A toothed belt links two screws that set our conveyor's width. A folded cover already hides it from above, behind and the ends; the front is open. Close it, and give the belt's tensioning roller somewhere to sit. One per machine, 200 a year.

The datum is midway between the screws, at their axis height. The screws are at ±300 mm. Their pulleys are 44 mm across and reach into the plane of the opening. Bearing blocks close the front from ±231 outward, just ahead of that plane. The cover's top face is at +31.5, and its ears run forward from ±276. The deck is at -30.

The roller has a 6 mm stud, 16 mm long and threaded on its outer 8 mm only, so its nut stands on an 8 mm spacer. The roller runs on the belt's upper side at mid-length. It needs setting between +9 and +21 mm, and presses with less than 20 N. Lacquer mist settles here.

Closing a flat opening and holding one lightly loaded roller can be the same job, so I make a single flat plate from 1.5 mm stainless. It is laser-cut and welded to the front edge of the cover.

It is 550 mm long. At ±275 mm it stops 1 mm short of the cover's ears and 3 mm short of the pulley rims, and still overlaps the bearing blocks by 44 mm at each end, so no finger gets round it. In height it runs from -24 to +31.5 mm: level with the cover's top, and 6 mm clear of the deck.

An upright slot 6.4 mm wide at mid-length takes the roller's 6 mm stud, with 12 mm between its end centres, from +9 to +21. Tension is set by sliding the stud and tightening its nut against the spacer. With under 20 N on the roller, the sheet needs no stiffening there.

CAD program (build123d, mm):

```python
"""Belt guard front. Carries the belt's tensioner in a slot.

y = 0 is the underside of the cover's top, 30 above the screws' axis; z runs forward, away from the belt.
"""

from build123d import *

def about(size, middle=0):
    return middle - size / 2, middle + size / 2


def middle(span):
    return (span[0] + span[1]) / 2


def length(span):
    return span[1] - span[0]


SHEET = 1.5
DECK_Z = 760
SHAFT_Z = 790
WIDTH_SCREW_X = 300
END_H = 60
ROLLER_SLOT = (9, 21)
GUARD_LOW = 6 - END_H
GUARD_EAR = WIDTH_SCREW_X - 24
CUT = Mode.SUBTRACT


def outline(points, plane=Plane.XY):
    """A sketch through corners (u, v), or (u, v, radius) where they are rounded."""
    with BuildSketch(plane) as sketch:
        Polygon(*[p[:2] for p in points], align=None)
        for radius in {p[2] for p in points if len(p) > 2 and p[2]}:
            fillet([sketch.vertices().sort_by_distance(p[:2])[0] for p in points if p[2:] == (radius,)], radius)
    return sketch.sketch


def prism(points, axis, span, mode=Mode.ADD):
    """Extrudes an outline along an axis; its corners are (y, z), (x, z) or (x, y)."""
    plane, way = {"X": (Plane.YZ, Vector(1, 0, 0)), "Y": (Plane.XZ, Vector(0, 1, 0)), "Z": (Plane.XY, Vector(0, 0, 1))}[axis]
    extrude(outline(points, Plane(way * span[0], plane.x_dir, plane.z_dir)), length(span), dir=way, mode=mode)


def rect(u, v, radius=0):
    return [(u[0], v[0], radius), (u[1], v[0], radius), (u[1], v[1], radius), (u[0], v[1], radius)]


with BuildPart() as part:
    prism(rect(about(2 * GUARD_EAR - 2), (GUARD_LOW, SHEET)), "Z", (0, SHEET))
    with BuildSketch() as slot, Locations((0, SHAFT_Z - DECK_Z - END_H + middle(ROLLER_SLOT))):
        SlotCenterToCenter(length(ROLLER_SLOT), 6.4, rotation=90)
    extrude(slot.sketch, SHEET, mode=CUT)

result = part.part
```
